Cables rise through the middle of a robot's turning first joint, and this part must keep them apart from the gear and its grease. Heights are from the underside of the fixed iron deck.

The deck has a 40 mm bore from 0 to 14.85, then a wide recess. From 56 to 112 a gear with a 44 mm bore spins round the part. A shaft seal 40 x 52 x 7 sits in the turning housing from 115 to 122 and runs on it at up to 140°/s. Above lies a 44 mm way that ends at 128.

A bought split bush clips into the lower mouth. It needs a 34 mm bore, with a 35 mm groove that starts 7 mm in and is 3 mm wide. The cables only rub and twist, so there is no load to speak of. We build 300 robots a year, one in each.

Between a 34 mm bore and a 44 mm gear there is room for a tube of 42 by 34. That is a precision tube in S355, so the middle stays as drawn and clears the gear by 1 mm all round. Only the ends are turned.

The foot is turned to 40.06 mm and pressed into the 40 mm bore, which holds and seals it without screws. A 1 mm taper starts it, and the step to 42 mm stops it on the recess floor at 14.85.

At the top, 40 mm across from 112 to 121 gives the seal its track, with room on both sides of the lip, which runs near the seal's middle. The last 4 mm taper to 37 mm, so that the lip can slide on: a seal on a 40 mm shaft wants a lead-in that starts at 37 mm or less. A 2 mm taper to 38.4 mm would leave the end 1.4 mm too wide, and it could catch and cut the lip. The tube ends at 125, 3 mm below the end of its way.

The bush groove is turned inside, 7 mm from the mouth. Both mouths are chamfered for the cables.

The model, in FreeCAD:

```python
"""Cable tube."""

import FreeCAD as App
import Part
from FreeCAD import Vector

ORING_DEEP = 1.15


def revolved(profile):
    """Revolves a profile of (radius, height) about the Z axis."""
    points = [Vector(r, 0, z) for r, z in profile]
    face = Part.Face(Part.makePolygon(points + points[:1]))
    return face.revolve(Vector(0, 0, 0), Vector(0, 0, 1), 360)


DECK_UNDER, DECK_TOP = 40, 56
BASE_TUBE_SEAT_DEPTH = DECK_TOP - DECK_UNDER - ORING_DEEP

CABLE_TUBE_H = 125  # the last 4 taper to 37 across, to lead the seal's lip on
BUSH_L, BUSH_LAND, BUSH_GROOVE_R = 10, 7, 17.5  # a bush clips over the land in the tube's lower mouth, into the groove behind it
CABLE_TUBE = [(17.8, 0), (19.4, 0), (20.03, 1), (20.03, BASE_TUBE_SEAT_DEPTH), (21, BASE_TUBE_SEAT_DEPTH), (21, 111), (20, 112), (20, CABLE_TUBE_H - 4), (18.5, CABLE_TUBE_H), (17.8, CABLE_TUBE_H), (17, CABLE_TUBE_H - 0.8),
              (17, BUSH_L), (BUSH_GROOVE_R, BUSH_L), (BUSH_GROOVE_R, BUSH_LAND), (17, BUSH_LAND), (17, 0.8)]

result = revolved(CABLE_TUBE)
Part.show(result)
```
